The rubber belt of a tracked robot runs over road rollers, 240 of them a year, and we need the roller body. It turns on two sealed ball bearings, 15 × 35 × 11 mm with C3 play, on a fixed axle 35 mm from the belt's inner face. The inner rings are clamped with their outer faces 44 mm apart and a 22 mm tube, 20 mm across, between them. The belt is 60 mm wide and has a row of guide lugs along its middle, 16 mm wide and 12 mm high, which must pass freely and keep it in line. The walls beside the roller are 62 mm apart. One roller may carry the whole robot on a kerb edge, 1.3 kN, at up to 390 rpm, in mud and grit.

The belt's position sets the outside at 70 mm, and the clamped bearings set the width at 44 mm. That stays 9 mm clear of each wall.

A groove round the middle, 20 mm wide and 13 mm deep, gives the lugs about 2 mm of play each way and 1 mm below. Its flanks lean slightly, so a wandering lug is led back. The two treads beside it carry the belt.

The body is turned from 6061-T6 and hard-anodised, because grit between belt and roller would wear bare aluminium. The bearing seats are masked and stay bare: a hard coat of 0.05 mm would close them by about 0.05 mm, and the squeeze would use up the bearings' play.

The bearing seats are 34.98 mm, 0.02 under the ring. The roller turns round a load that stays in one direction, so a loose outer ring would creep; the C3 play takes up the squeeze. Each seat is 11 mm deep against a shoulder, and the 30 mm bore between them clears the tube. 1.3 kN over two bearings is 650 N each, far below their static rating of about 3.7 kN.

CAD program (build123d, mm):

```python
"""Roller."""

from build123d import *

ROLLER_R = 35
WHEEL_W = 44
GROOVE_W, GROOVE_DEEP = 20, 13  # clears the lugs
WHEEL_FIT = 0.02
SMALL_BEARING = (15, 21.4, 35, 11)  # 6202: bore, parting of the rings, outside, width


def profile(plane, points):
    """A closed outline; a third number rounds that corner."""
    if sum(a[0] * b[1] - b[0] * a[1] for a, b in zip(points, [*points[1:], points[0]])) < 0:
        points = points[::-1]
    with BuildSketch(plane) as sketch:
        Polygon(*[p[:2] for p in points], align=None)
        for p in points:
            if len(p) > 2 and p[2]:
                fillet(sketch.vertices().sort_by_distance((p[0], p[1], 0))[0], p[2])
    return sketch.sketch


def turned(points):
    """Revolves (radius, z) points about z."""
    revolve(profile(Plane.XZ, points), axis=Axis.Z)


def wheel_section(r):
    """Half section of a roller of radius r, from its middle to one face."""
    _, _, seat, width = SMALL_BEARING
    seat, face = (seat - WHEEL_FIT) / 2, WHEEL_W / 2
    return [(r - GROOVE_DEEP, GROOVE_W / 2 - 1.5), (r, GROOVE_W / 2), (r, face - 1.5), (r - 1.5, face), (seat + 0.6, face), (seat, face - 0.6), (seat, face - width), (15, face - width)]


r = ROLLER_R

half = wheel_section(r)
with BuildPart() as part:
    turned([*half, *[(a, -b) for a, b in reversed(half)]])

result = part.part
```
